Please design the tube through which a 5 mL hand pump draws reagent from the bottom of its bottle.

It hangs from a nipple on the pump's axis. The nipple is 6.2 mm in diameter and 9 mm long, with a 6.6 mm barb halfway; its shoulder lies 8 mm below the bottle's rim. The user fits the tube by hand, without clips or tools, and takes it off for cleaning. A return tube hangs beside it and comes within 4.3 mm of the axis.

GL45 bottles differ in height. One supplied length must serve all that are up to 300 mm deep below the rim, and the user may shorten it. The inlet must stay open when the tube stands on the bottle's floor.

The tube sees suction of at most 1 bar, aqueous reagents of pH 4 to 11, ethanol, and steam at 121 °C. Each dispenser has one, and we make 10,000 a year.

Plain extruded tube does this job: it only needs cutting, so there is no mould to pay for. FEP resists the reagents and the steam, and is flexible enough to push over a barb.

The size is 8 × 6 mm. The 6 mm bore stretches 3% on the nipple and 10% over the barb, which grips without a clip. The push is estimated at 15 to 40 N, still to be tested. Outside, 8 mm leaves 0.3 mm to the return tube. The 1 mm wall carries the suction easily: 1 bar puts only about 0.35 MPa on it (0.1 MPa × 3.5 mm / 1 mm).

The lower end is cut at 45°. A square end standing on the glass would shut itself off; the slant touches at one point and leaves the rest open.

The tube is 300 mm long on its axis and 304 mm to the tip, so it reaches 312 mm below the rim. For a shallower bottle the user trims the square upper end and keeps the slant.

CAD program (build123d, mm):

```python
"""Intake tube, drawn upside down: z = 0 is the square end that goes on the nipple, and +z runs down to the slant."""

from math import radians, tan
from build123d import *

UP = (Align.CENTER, Align.CENTER, Align.MIN)
INTAKE_D, INTAKE_BORE, INTAKE_L, INTAKE_SLANT = 8, 6, 300, 45  # the user cuts it to the bottle


def tube(d, bore, length):
    with BuildPart() as piece:
        Cylinder(d / 2, length, align=UP)
        Hole(bore / 2)
    return piece.part


with BuildPart() as piece:
    add(tube(INTAKE_D, INTAKE_BORE, INTAKE_L + INTAKE_D))
    split(bisect_by=Plane((0, 0, INTAKE_L), z_dir=(-tan(radians(INTAKE_SLANT)), 0, 1)), keep=Keep.BOTTOM)

result = piece.part
```
